Design the large gear that turns a toy drone's rotor shaft. Take the upper face of the shaft's head as zero, with heights upward.

The gear sits on that face and must turn with the shaft, which has a 1.6 mm knurl up to 2.4 mm and a 1.48 mm journal above. The gear is fitted from the journal's end. In flight it also passes the rotor's 0.43 N of lift to a bronze bush, 4 mm across, whose lower face is at 2.9 mm. The rotor needs about 0.3 mm of end play there.

It meshes with a nylon pinion: 11 teeth, module 0.3, 20 degrees, profile shift +0.35, from -0.5 to 2.5 mm, with its axis 10.65 mm away. Peak torque on the gear is 5.8 mN m and top speed 6,600 rpm. The housing leaves 10.2 mm of radius. Keep it light and quiet; it runs without grease. 400,000 a year.

The pinion and centre distance give the tooth count: 2 x 10.65 / 0.3 - 11 = 60, with a shift of -0.35 to balance the pinion's. The tips reach 9.2 mm, 1 mm inside the housing.

Peak tooth force is only 5.8 / 9 = 0.64 N, so a moulded gear will do. Acetal runs dry against nylon and wears well. The teeth are 1.8 mm wide and stay within the pinion's width through all the end play.

To save weight, the middle is six spokes, 1 mm wide and 1.2 mm thick, inside a rim that leaves 0.9 mm under the teeth.

The hub is 3.6 mm across, so it bears within the bush's face, and 2.6 mm high, which leaves the 0.3 mm of play. Its 1.52 mm bore slides over the journal and presses 0.08 mm onto the knurl. A chamfer at the bottom leads it on.

The part in FreeCAD (millimetres):

```python
"""Main gear."""

import math
import FreeCAD as App
import Part
from FreeCAD import Vector

MODULE = 0.3
GEAR_TEETH = 60
SHIFT = 0.35
BACKLASH = 0.08
GEAR_H = 1.8
GEAR_RIM_R = 7.6
GEAR_HUB_D = 3.6
GEAR_HUB_H = 2.6
SPOKES = 6
SPOKE = 1
PRESS = 0.08
KNURL_D = 1.6


def polar(r, a):
    return Vector(r * math.cos(math.radians(a)), r * math.sin(math.radians(a)), 0)


def spline(points):
    curve = Part.BSplineCurve()
    curve.interpolate(points)
    return curve.toShape()


def gear_outline(teeth, shift, first):
    """Involute teeth of 20 degrees; a tooth's middle lies at the angle first."""
    pitch, angle = MODULE * teeth / 2, math.radians(20)
    base, root, tip = pitch * math.cos(angle), pitch - MODULE * (1.25 - shift), pitch + MODULE * (1 + shift) - 0.02
    involute = lambda a: math.tan(a) - a
    half = (MODULE * (math.pi / 2 + 2 * shift * math.tan(angle)) - BACKLASH / 2) / (2 * pitch) + involute(angle)
    start = max(base, root)
    radii = [start + (tip - start) * f for f in (0, 0.2, 0.55, 1)]
    flank = [(r, math.degrees(half - involute(math.acos(base / r)))) for r in radii]
    edges = []
    for k in range(teeth):
        mid, step = first + k * 360 / teeth, 360 / teeth
        rising = [polar(r, mid - a) for r, a in flank]
        falling = [polar(r, mid + a) for r, a in reversed(flank)]
        edges += [spline(rising),
                  Part.Arc(rising[-1], polar(tip, mid), falling[0]).toShape(),
                  spline(falling),
                  Part.Arc(falling[-1], polar(root - 0.01, mid + step / 2),
                           polar(start, mid + step - flank[0][1])).toShape()]
    return Part.Face(Part.Wire(edges))


rim = gear_outline(GEAR_TEETH, -SHIFT, 180 / GEAR_TEETH).extrude(Vector(0, 0, GEAR_H))
rim = rim.cut(Part.makeCylinder(GEAR_RIM_R, GEAR_H))

spoke_length = GEAR_RIM_R - 0.7
spoke_start = (GEAR_RIM_R + 1.5) / 2 - spoke_length / 2
spoke = Part.makeBox(spoke_length, SPOKE, SPOKE + 0.2, Vector(spoke_start, -SPOKE / 2, 0))
spokes = [spoke.rotated(Vector(0, 0, 0), Vector(0, 0, 1), k * 360 / SPOKES) for k in range(SPOKES)]

hub = Part.makeCylinder(GEAR_HUB_D / 2, GEAR_HUB_H)
hole_r = (KNURL_D - PRESS) / 2

gear = rim.multiFuse(spokes + [hub]).removeSplitter()
gear = gear.cut(Part.makeCylinder(hole_r, GEAR_HUB_H))
hole_edge = [e for e in gear.Edges
             if isinstance(e.Curve, Part.Circle)
             and abs(e.Curve.Radius - hole_r) < 1e-4
             and e.BoundBox.ZMax < 0.01]
gear = gear.makeChamfer(0.3, hole_edge)

result = gear
Part.show(result)
```
